A robot vacuum's fan draws air from a duct above it and blows it into a scroll-shaped housing. The cover parts the two. Datum: the fan's axis; x right, y forward, z from the floor, mm.

- Scroll: wall top at z 46. Its room spans x −24 to 29 and y −33 to 26, with an outlet to the left as far as x −55.4, y −33 to −17. Locating pins at (−25.8, 0) and (30.8, −2), 1.53 thick at the wall's top and 1.43 at their ends.
- Impeller: vanes from radius 10.5 to 22.4, tops at z 45.4, 21,000 rpm.
- Intake duct: open below, stands on z 47.5. It is 74 wide inside at y −38 and narrows round the fan's axis. Its rear edge is a flange 79.6 wide, y −37.8 to −35.8, which stands in an 80 wide gap in the wall between fan and dust box. Locating pins of 1.45 at (±37.8, −32).
- Pressure difference: 1,650 Pa.
- Both joints airtight, never reopened.
- Quantity: 100,000 a year.

Roof of the scroll and floor of the duct can be the same plate, 1.5 mm thick, so its outline is the sum of both. Behind the scroll it widens to 79.6 mm to carry the duct's rear edge.

The impeller runs only 0.6 mm below, so stiffness matters. Taken as a simply supported plate 56 mm square in ABS, it bends by 0.0041 x 0.00165 x 56⁴ / 719 = 0.09 mm. Even double that, for the eye's opening, leaves the vanes clear without ribs, which would disturb the air.

The eye is 26 mm across, wider than the circle where the vanes begin, and its upper edge flares so that the air turns in smoothly.

ABS is injection moulded flat, with its parting on the underside. The joints never open again, so the scroll is welded on with ultrasound, and the duct is then glued on with two-part acrylic. It can't be welded too, as part of its foot stands over the scroll's room, where nothing backs the plate: 100 N there would bend it by 0.0041 x 100 x 56² / 719 = 1.8 mm, into the vanes. The glue also fills the duct's two pin holes, which break its seam.

Flat on flat, the weld would not melt into an airtight seam. So the cover's underside has a pointed ridge, 0.5 mm wide and 0.28 mm high, that melts onto the flat top of the scroll's wall. It follows the whole wall and is open only at the outlet's mouth, where there is none. It passes inside the scroll's two pins, where their holes leave 0.7 mm of the wall's width: 0.1 mm stays free on either side. Four 1.6 mm holes take their pins and keep the pieces in place meanwhile.

The model, in FreeCAD:

```python
"""Fan cover. ."""

import math
import FreeCAD as App
import Part
from FreeCAD import Vector

THIN = 1.5
DRAFT = 0.6
GAP = 0.2
BELLY = 9
BAY = [(60, -25.5), (62, -52), (100, -52), (100, -84)]
BAY_Y = BAY[0][1]
PORT_X = 40
PORT_SILL = 17
FAN_Y = 12.4
IMPELLER_R = 23
EYE_R = 13
FAN_TOP = 46
SCROLL_PINS = [(-25.8, 0), (30.8, -2)]
DUCT_PINS = [(-37.8, -32), (37.8, -32)]
RIDGE = (0.5, 0.28)  # width and height of the ridge that melts in the weld


def tan(a):
    return math.tan(math.radians(a))


def both(half):
    """A symmetric outline from its right half."""
    return [*half, *[(-p[0], *p[1:]) for p in reversed(half)]]


def outline(corners, z, grow=0):
    """A wire at height z through corners (x, y) or (x, y, radius), with its sides moved outward by grow."""
    if sum(a[0] * b[1] - b[0] * a[1] for a, b in zip(corners, corners[1:] + corners[:1])) < 0:
        corners = corners[::-1]
    spots, bends = [Vector(c[0], c[1], z) for c in corners], []
    for k, corner in enumerate(corners):
        come = (spots[k] - spots[k - 1]).normalize()
        go = (spots[(k + 1) % len(spots)] - spots[k]).normalize()
        turn = math.atan2(come.cross(go).z, come.dot(go))
        out = Vector(come.y + go.y, -come.x - go.x, 0).normalize()
        tip = spots[k] + out * (grow / math.cos(turn / 2))
        r = corner[2] + grow * math.copysign(1, turn) if len(corner) > 2 else 0
        if r > 0.1:
            reach = r * abs(math.tan(turn / 2))
            middle = tip - out * math.copysign(r / math.cos(turn / 2) - r, turn)
            bends.append([tip - come * reach, middle, tip + go * reach])
        else:
            bends.append([tip])
    edges = []
    for bend, after in zip(bends, bends[1:] + bends[:1]):
        if len(bend) == 3:
            edges.append(Part.Arc(*bend).toShape())
        if (after[0] - bend[-1]).Length > 1e-6:
            edges.append(Part.LineSegment(bend[-1], after[0]).toShape())
    return Part.Wire(edges)


def prism(corners, z0, z1, taper=0, grow=0):
    """An outline extruded from z0 to z1; it narrows by taper on the way, or widens if that is negative."""
    base = outline(corners, z0, grow)
    if taper:
        end = outline(corners, z1, grow - abs(z1 - z0) * tan(taper))
        return Part.makeLoft([base, end], True, True)
    return Part.Face(base).extrude(Vector(0, 0, z1 - z0))


def hole(x, y, d, z0, z1):
    return Part.makeCylinder(d / 2, z1 - z0, Vector(x, y, z0))


def slab(x0, x1, y0, y1, z0, z1):
    return Part.makeBox(x1 - x0, y1 - y0, z1 - z0, Vector(x0, y0, z0))


def bay_face(z):
    """y, from the robot's middle, of the wall between fan and dust box, which leans with its draft; the fan's axis is at FAN_Y."""
    return BAY_Y + (z - BELLY + 1) * tan(DRAFT)


def volute(end):
    """The scroll's room about the fan's axis; it widens clockwise to the outlet."""
    r = IMPELLER_R
    return [(-r - 1.3, r + 3.3, r + 1), (r + 6.3, r + 3.3, r + 4), (r + 6.3, -r - 9.8, r + 6.5), (end, -r - 9.8), (end, -17), (-18.5, -17), (-r - 1.3, -8, 14)]


def intake_outline(rear):
    return both([(PORT_X - 3, rear), (PORT_X - 3, -28, 10), (EYE_R - 1, EYE_R + 2.5, 13)])


def weld_ridge():
    """Drawn as moulded; it melts onto the scroll's wall. It runs 0.1 outside the room, clear of the pins' holes, and is open at the outlet's mouth."""
    wide, high = RIDGE
    low = FAN_TOP - high
    ridge = prism(volute(-62), FAN_TOP, low, 40, 0.1 + wide)
    ridge = ridge.cut(prism(volute(-62), FAN_TOP, low, -40, 0.1))
    return ridge.cut(slab(-70, -55.3, -40, 0, low - 1, FAN_TOP + 1))


rear = bay_face(PORT_SILL) - FAN_Y
cover = prism(volute(-54), FAN_TOP, FAN_TOP + THIN, 0, THIN)
cover = cover.multiFuse([
    prism(intake_outline(rear + 3), FAN_TOP, FAN_TOP + THIN, 0, THIN + 0.3),
    slab(GAP - PORT_X, PORT_X - GAP, rear, rear + 2.6, FAN_TOP, FAN_TOP + THIN),
    *[hole(x, y, 4, FAN_TOP, FAN_TOP + THIN) for x, y in SCROLL_PINS + DUCT_PINS],
]).removeSplitter()
for x, y in SCROLL_PINS + DUCT_PINS:
    cover = cover.cut(hole(x, y, 1.6, FAN_TOP - 1, FAN_TOP + THIN + 1))
cover = cover.cut(Part.makeCylinder(EYE_R, 1.6, Vector(0, 0, FAN_TOP - 1)))
cover = cover.cut(Part.makeCone(EYE_R, EYE_R + 1, THIN - 0.5, Vector(0, 0, FAN_TOP + 0.6)))
cover = cover.fuse(weld_ridge()).removeSplitter()

result = cover
Part.show(result)
```
